The tail of a counterbalanced glass lifter needs dead weight as far back as its covers allow. Two of these pieces stand one behind the other, across the machine, on a steel tray.

Requirements, measured from the tray's top on the centre line:
- at least 45 kg each;
- the tray gives 100 mm of length for the two;
- two M16 bolts run through the whole stack, 130 mm either side of centre and 170 mm up;
- the covers' inner faces are 252 mm from centre at the tray, 248 at 155 mm up, 237 at 200 and 215 at 238, then slope in to 135 at 320 mm, where the deck begins;
- beside the rear piece, 12 and 30 mm up, the ends of two latch screws stand 4 mm in from each cover's inner face;
- nothing may rattle against the covers;
- the machine jolts over site floors;
- the deck lies overhead, so two people slide the pieces in from the rear, one at a time, off a lift table.

The yearly need is 300.

Only mass counts here, so the cheapest plate will do: S235, flame cut and painted. At 50 mm thick, two slabs fill the tray's 100 mm. One slab of 100 mm would weigh over 100 kg and be awkward to guide into place.

The outline follows the covers about 10 mm inside them. That gap takes up the rough tolerance of a flame-cut edge and of folded sheet, and it keeps the slab from knocking, at the latch screws too. With 6 mm, their ends would leave the rear slab only 2 mm, of which the bolts' play can take 1.5 mm, 0.75 in the slab's holes and as much in those of the steel wall ahead of the stack, and the rest would be too little for such an edge and such sheet. The 10 mm give 6 mm at the screws, 4.5 of it beyond the bolts' play, and cost about 1 kg a slab. The slab is about 484 mm wide at the foot and 305 mm high, which leaves 15 mm under the deck. Its upper corners slope in with the covers. That gives about 133,700 mm² of face: × 50 mm × 7.85 g/cm³ is roughly 52.5 kg, above the 45 asked.

The flat foot stands on the tray, so the tray bears its weight, not the bolts. Their holes are drilled to 17.5 mm after cutting, because a flame-cut hole would be too rough to line up through the stack. The corners are rounded to 10 mm.

The model, in build123d:

```python
"""Deep ballast, drawn lying flat: x runs across the machine from its centre line, and the thickness rises from the XY plane.
Heights, called z in the comments below, are drawn along y and count from the ground: the tray's top is at y = 440."""

import math
from build123d import *

BODY_Y, SIDE_LEAN = 259, 1.5
TRAY_Z = 430
TRAY_T = 10
TRAY_TOP = TRAY_Z + TRAY_T
DECK_Z = 765
BALLAST_T, BALLAST_BOLTS = (50, 40), [(-130, 610), (130, 610)]
SHEET = 2
COVER_KNEE, SHOULDER = 595, [(239, 640), (217, 679), (131, DECK_Z + SHEET)]  # y, z of the outer skin
HOOD_LOW = 255


def tan(degrees):
    return math.tan(math.radians(degrees))


def skin_y(z):
    """Half the body's width on its leaning sides."""
    return BODY_Y - (z - HOOD_LOW) * tan(SIDE_LEAN)


Z = Vector(0, 0, 1)
COVER_FACETS = [(skin_y(COVER_KNEE), COVER_KNEE), *SHOULDER]
CLEAR = {3: 3.4, 4: 4.5, 5: 5.5, 6: 6.6, 8: 9, 10: 11, 12: 13.5, 16: 17.5, 20: 22}  # ISO 273


def outline(*corners):
    """A sketch through corners (x, y), or (x, y, radius) where they are rounded."""
    with BuildSketch(mode=Mode.PRIVATE) as sketch:
        points = [c[:2] for c in corners]
        turning = sum(a[0] * b[1] - a[1] * b[0] for a, b in zip(points, points[1:] + points[:1]))
        Polygon(*(points if turning > 0 else points[::-1]), align=None)
        for x, y, radius in (c for c in corners if len(c) == 3):
            fillet(sketch.vertices().sort_by_distance((x, y, 0))[0], radius)
    return sketch.sketch


def mirrored(half):
    """The corners of a whole outline from those of its right half."""
    return [*half, *[(-c[0], *c[1:]) for c in half[::-1]]]


def inset(points, depth):
    """An open line moved to its left by depth."""
    points = [Vector(*p) for p in points]
    normals = [Z.cross(b - a).normalized() for a, b in zip(points, points[1:])]
    moved = [p + (a + b) * (depth / (1 + a.dot(b))) for p, a, b in zip(points, normals[:1] + normals, normals + normals[-1:])]
    return [(p.X, p.Y) for p in moved]


def holes(d, *places):
    """Round holes in the sketch that is being drawn."""
    with Locations(*places):
        Circle(d / 2, mode=Mode.SUBTRACT)


def body_section(depth, low):
    """The right half of the body's section, depth inside the covers' skin, from z = low up to the shoulder's top."""
    return inset([(skin_y(low), low), *COVER_FACETS, (0, DECK_Z + SHEET)], depth)[:-1]


def under_deck(half, top):
    """The same, cut off level at z = top."""
    (y0, z0), (y1, z1) = half[-2:]
    return [*half[:-1], (y0 + (y1 - y0) * (top - z0) / (z1 - z0), top)]


low = TRAY_TOP
thickness = BALLAST_T[0]

side = under_deck(body_section(SHEET + 10, low), DECK_Z - 20)  # 10 inside the covers, as the latch screws' ends stand 4 in
with BuildPart() as slab:
    with BuildSketch():
        add(outline(*mirrored([(y, max(z, low) if k else low, 10) for k, (y, z) in enumerate(side)])))
        holes(CLEAR[16], *BALLAST_BOLTS)
    extrude(amount=thickness)

result = slab.part
```
